- The outer end of a drone's arm needs a cover that also carries a navigation lamp.
- Datum: the motor pod's end face, on the arm tube's axis.
- Behind the face are the 40.1 mm bore that holds the tube and, above it, a wire duct 51 mm wide, from 23 to 39.5 mm up. Round these the face is a ring 46 mm across and, from 12 mm up, a box 56 mm wide.
- Power and signal leads leave the tube, turn up and enter the duct. The bundle is about 11 mm across, and its centreline reaches 14 mm beyond the face.
- Two M3 threads in the face: 24 mm either side, 16.5 mm up. Socket heads are 5.5 mm across.
- Lamp on the axis: 30.95 mm body, bonded. Its lens is 38 mm outside and 34 mm inside.
- The motor's underside is 42 mm up.
- Pressure washing and pesticide; parts behind are potted, so it must shed the jet but need not seal.
- 9,600 a year.

A thin cup with a shaped outline, wanted 9,600 times a year, suits injection moulding. PA6 with 30% glass keeps the screw ears stiff. The wall is 2 mm, with 1° of draft toward the closed end.

Depth comes from the leads: their centreline reaches 14 mm beyond the face and their outside about 20 mm, and the cup leaves 22 mm inside. In outline it is a round lobe 46 mm wide over the tube and a box 56 mm wide over the duct, so one cavity joins both openings.

Between the lobes the walls draw in to 39 mm. That makes room for two flat ears with 3.4 mm holes. A screw head clears the walls round it by at least 1.2 mm, and a driver reaches it straight from the end.

The lamp sits in a 31 mm hole in the end wall. A rim round it, 33.8 mm across and 2 mm high, centres the lens for bonding.

The part in CadQuery (millimetres):

```python
"""Pod cap. Closes the arm's end, turns the wires from the tube up into the duct, and carries the lamp.

Drawn with the pod's end face on z = 0: z points outward along the arm, and y is up."""

from math import atan2, cos, radians, tan
import cadquery as cq

Z = cq.Vector(0, 0, 1)
SIDES = (-1, 1)
CLEAR = {3: 3.4, 4: 4.5, 5: 5.5}
POD_W = 56
POD_TOP = 42
POD_RING = 46
POD_WALL = 2.5
POD_ROOM_LOW = 23
CAP_SCREW = (24, 16.5)
POD_CAP = 24
CAP_WALL = 2
LENS_D = 38
LENS_SEAT = 31


def outline(corners, inset=0, z=0):
    """A wire through corners (x, y, radius), anticlockwise, drawn in by inset."""
    points, runs = [cq.Vector(x, y, z) for x, y, _ in corners], []
    for k, corner in enumerate(corners):
        a = (points[k] - points[k - 1]).normalized()
        b = (points[(k + 1) % len(points)] - points[k]).normalized()
        turn = atan2(a.cross(b).z, a.dot(b))
        at = points[k] + Z.cross(a + b).normalized() * (inset / cos(turn / 2))
        r = corner[2] - inset * (1 if turn > 0 else -1)
        back = r * tan(abs(turn) / 2)
        runs.append((at - a * back, at + (b - a).normalized() * (r / cos(turn / 2) - r), at + b * back))
    edges = []
    for run, following in zip(runs, runs[1:] + runs[:1]):
        edges.append(cq.Edge.makeThreePointArc(*run))
        edges.append(cq.Edge.makeLine(run[-1], following[0]))
    return cq.Wire.assembleEdges(edges)


def both_sides(half):
    return [*half, *[(-x, y, r) for x, y, r in reversed(half)]]


def oblong(x0, x1, y0, y1, r):
    return [(x0, y0, r), (x1, y0, r), (x1, y1, r), (x0, y1, r)]


def drafted(corners, z0, z1, draft, inset=0):
    """A prism that narrows from z0 toward z1."""
    wires = [outline(corners, inset, z0), outline(corners, inset + abs(z1 - z0) * tan(radians(draft)), z1)]
    return cq.Workplane(obj=cq.Solid.makeLoft(wires, True))


CAP_LOW, CAP_DRAFT = POD_ROOM_LOW - POD_WALL, 1
POD_CAP_PLAN = both_sides([
    (POD_RING / 2, -POD_RING / 2, 22),
    (POD_RING / 2, 6, 10),
    (19.5, 12, 4),
    (19.5, CAP_LOW, 1),
    (POD_W / 2, CAP_LOW, 3),
    (POD_W / 2, POD_TOP, 3),
])

cap = drafted(POD_CAP_PLAN, 0, POD_CAP, CAP_DRAFT)

for s in SIDES:
    x0, x1 = sorted((s * 18.5, s * (POD_W / 2 - 0.3)))
    cap = cap.union(drafted(oblong(x0, x1, 12, CAP_LOW + 1.5, 1), 0, CAP_WALL, CAP_DRAFT))

screw_holes = (
    cq.Workplane("XY")
    .pushPoints([(s * CAP_SCREW[0], CAP_SCREW[1]) for s in SIDES])
    .circle(CLEAR[3] / 2)
    .extrude(CAP_WALL)
)
lens_rim = (
    cq.Workplane("XY", origin=(0, 0, POD_CAP))
    .circle((LENS_D - 2 * CAP_WALL - 0.2) / 2)
    .extrude(2)
)
room = drafted(POD_CAP_PLAN, 0, POD_CAP - CAP_WALL, CAP_DRAFT, CAP_WALL)
lens_opening = (
    cq.Workplane("XZ")
    .polyline([
        (0, POD_CAP - CAP_WALL),
        (LENS_SEAT / 2, POD_CAP - CAP_WALL),
        ((LENS_SEAT + 0.1) / 2, POD_CAP + 2),
        (0, POD_CAP + 2),
    ])
    .close()
    .revolve(360, (0, 0, 0), (0, 1, 0))
)

result = cap.cut(screw_holes).union(lens_rim).cut(room).cut(lens_opening)
```
